In an emergency a person pulls this tool out of the top of a key box, grips it in the fist and breaks a pane of 2 mm annealed glass. Until then it hangs in the box, perhaps for years, indoors.

Datum: the top panel's outer surface, on the tool's axis.
- It hangs through a 13 mm hole, on a split ring of 20 mm outside diameter. The ring has two turns of 1.2 mm wire side by side, 2.3 mm across, and its lowest point is 2.4 mm below the surface.
- A lock screw inside the box comes to 7.6 mm from the axis.
- The space below is free for 160 mm.

Lifting it should take less than 2 N. The tool is handled with bare hands, so it must not prick or scratch. 4,000 a year.

A plain round bar with a point does the work. It is turned from 8 mm free-cutting steel, 11SMnPb30, and nickel-chrome plated.

At 8 mm it has 2.5 mm of room all round in the hole and passes the lock screw by 3.6 mm. The length is 100 mm: a fist covers about 85 mm, and the point still stands out. It weighs about 37 g, so lifting it takes some 0.4 N.

The point tapers over 6 mm to a flat of 1 mm. That puts the blow on a small spot of glass without leaving a needle tip for the hand. The top edge has a 0.5 mm chamfer.

The ring passes through a 3.5 mm cross hole, 4.5 mm below the top. Because the ring curves across the 8 mm bar, its two turns need about 2.7 mm. Above the hole 2.75 mm of steel remains, and 1.95 mm at its mouths, between their broken edges and the top chamfer. Both mouths lie where the hand grips, and with sharp edges they can scratch. So they are deburred and their edges broken by 0.3 mm before plating. How surely it breaks the pane is to be tested.

The part in CadQuery (millimetres):

```python
"""Striker. The origin is the middle of the bar's top end, which hangs about 2.5 mm above the top panel's outer surface; the point hangs down."""

import cadquery as cq

STRIKER_D, STRIKER_CHAMFER = 8, 0.5
STRIKER_L, POINT_L, POINT_D, EYE_D, EYE_AT = 100, 6, 1, 3.5, 4.5
EYE_CHAMFER = 0.3  # at both mouths, where the hand grips

r = STRIKER_D / 2
striker = (
    cq.Workplane("XZ")
    .polyline([(0, 0), (0, -STRIKER_L), (POINT_D / 2, -STRIKER_L), (r, POINT_L - STRIKER_L), (r, 0)])
    .close()
    .revolve(360, (0, 0), (0, 1))
    .faces(">Z")
    .chamfer(STRIKER_CHAMFER)
)
eye = cq.Workplane("XZ").center(0, -EYE_AT).circle(EYE_D / 2).extrude(STRIKER_D, both=True)

result = striker.cut(eye).edges(">Y or <Y").chamfer(EYE_CHAMFER)
```
